A 10 mm air line (7 mm bore) to a test vehicle's steering jets passes through this block, where its pressure is shown on a dial and sent to the computer. From the inlet port's centre, x along the flow and z up, the line leaves at (90, 0, 0). The block hangs under a bar 12 mm wide, whose underside is at z = 13 and whose M5 threads are at (23, -15) and (65, -15). The dial gauge must face -y, and the sensor, 25 mm across, faces -x beside the inlet fitting. All ports are M12 x 1.5; a plug for such a port has a 12 mm stud and a 17 mm round head. The line works at 41 bar and is rated 100. One a year.

A single block with ports on several sides is milled from 6061 and drilled.

The line runs straight through in a 10 mm bore. The sensor's port lies 24 mm to the side and 24 mm lower than the inlet, so a spanner fits between the two. Its drilling meets the gauge's at that lower level, and one riser from the top joins both to the main bore.

The riser is plugged, and the plug's stud dips 4 mm into the main bore. There 49 mm2 stay open, more than the tube's own 38 mm2, so the plug does not throttle the jets.

The riser stands 1 mm off the line's axis, away from the bar. The plug's round head then clears the bar by 1.5 mm. Two 5.5 mm holes through the full 49 mm height take the hanging screws.

The part in build123d (millimetres):

```python
"""Gauge block. The inlet port's centre, the brief's datum, is at (225, 0, 252) here; the block is drawn with y reversed, and mirrored at the end."""

import math
from collections import namedtuple
from build123d import *

Fitting = namedtuple("Fitting", "thread pitch stud hexagon length tube depth bore")
SMALL = Fitting(12, 1.5, 12, 17, 24, 10, 14, 7)
LINE_Z = 252
BLOCK_R, LINE_BLOCK_L, LINE_BLOCK_SIDES, LINE_BLOCK_Z, LINE_BLOCK_H, BRANCH_Y, BRANCH_Z = 225, 90, (-12, 42), 216, 49, 24, 228
HANGER_Y = 15
HANGER_BLOCK_SCREWS = (248, 290)
RISER_Y = -1  # the round head of the riser's plug stands 1.5 from the hanger, at whatever angle it stops
PITCH = {3: 0.5, 4: 0.7, 5: 0.8, 6: 1, 8: 1.25, 10: 1.5, 12: 1.75}
CLEAR = {3: 3.4, 4: 4.5, 5: 5.5, 6: 6.6, 8: 8.4, 10: 10.5}
sin, cos, tan = (lambda a, f=f: f(math.radians(a)) for f in (math.sin, math.cos, math.tan))
X, Y, Z = Vector(1, 0, 0), Vector(0, 1, 0), Vector(0, 0, 1)
Drilling = namedtuple("Drilling", "at along d depth pitch through", defaults=(0, True))


def hole(at, along, d, depth, through=True):
    return Drilling(Vector(at), Vector(along), d, depth, 0, through)


def tapped(at, along, d, depth, through=False, pitch=None):
    return Drilling(Vector(at), Vector(along), d, depth, pitch or PITCH[d], through)


def port(at, along, fitting):
    return tapped(at, along, fitting.thread, fitting.stud + 1.5 * fitting.pitch, pitch=fitting.pitch)


def drill(holes):
    """Cuts the holes; a blind thread has three pitches of core hole under it, and each blind hole ends in the drill's point."""
    tools = []
    for h in holes:
        core, deep = h.d - h.pitch, h.depth + 3 * h.pitch
        side = [(h.d / 2, -2), (h.d / 2, h.depth)]
        if h.through:
            side = [(h.d / 2, -2), (h.d / 2, h.depth + 1), (0, h.depth + 1)]
        else:
            side += [(core / 2, h.depth), (core / 2, deep)] * bool(h.pitch) + [(0, deep + core / 2 / tan(59))]
        section = Face(Wire.make_polygon([(0, 0, -2), *((r, 0, z) for r, z in side)]))
        tools.append(Plane(h.at, z_dir=h.along).location * Solid.revolve(section, 360, Axis.Z))
    add(tools, mode=Mode.SUBTRACT)


def outline(points, plane=Plane.XY, radii=None):
    """A closed sketch through the points; radii: {number of a point: its corner radius}."""
    area = sum(a[0] * b[1] - a[1] * b[0] for a, b in zip(points, [*points[1:], points[0]]))
    with BuildSketch() as sketch:
        Polygon(*(points if area > 0 else points[::-1]), align=None)
        for k, radius in (radii or {}).items():
            fillet(sketch.vertices().sort_by_distance((*points[k], 0))[0], radius)
    return plane.location * sketch.sketch


BRANCH_X = BLOCK_R + 40
END_PORT, SIDE_PORT, RISER_PORT = (BLOCK_R, BRANCH_Y, BRANCH_Z), (BRANCH_X, LINE_BLOCK_SIDES[1], BRANCH_Z), (BRANCH_X, RISER_Y, LINE_BLOCK_Z + LINE_BLOCK_H)
LINE_BLOCK_HOLES = [hole((BLOCK_R, 0, LINE_Z), X, 10, LINE_BLOCK_L), port((BLOCK_R, 0, LINE_Z), X, SMALL), port((BLOCK_R + LINE_BLOCK_L, 0, LINE_Z), -X, SMALL),
                    hole(END_PORT, X, SMALL.bore, BRANCH_X - BLOCK_R + 4, False), port(END_PORT, X, SMALL), hole(SIDE_PORT, -Y, 8, LINE_BLOCK_SIDES[1] - RISER_Y + 2, False), port(SIDE_PORT, -Y, SMALL),
                    hole(RISER_PORT, -Z, SMALL.bore, RISER_PORT[2] - BRANCH_Z + 2, False), port(RISER_PORT, -Z, SMALL)]
LINE_BLOCK_HOLES += [hole((r, HANGER_Y, RISER_PORT[2]), -Z, CLEAR[5], LINE_BLOCK_H) for r in HANGER_BLOCK_SCREWS]


def make_line_block():
    near, far = LINE_BLOCK_SIDES
    plan = [(BLOCK_R, near), (BLOCK_R + LINE_BLOCK_L, near), (BLOCK_R + LINE_BLOCK_L, -near), (BRANCH_X + 16, far), (BLOCK_R, far)]
    with BuildPart() as part:
        extrude(outline(plan, Plane.XY.offset(LINE_BLOCK_Z), dict.fromkeys(range(5), 3)), LINE_BLOCK_H)
        drill(LINE_BLOCK_HOLES)
    return part.part


with BuildPart() as part:
    add(make_line_block())
    mirror(about=Plane.XZ, mode=Mode.REPLACE)

result = part.part
```
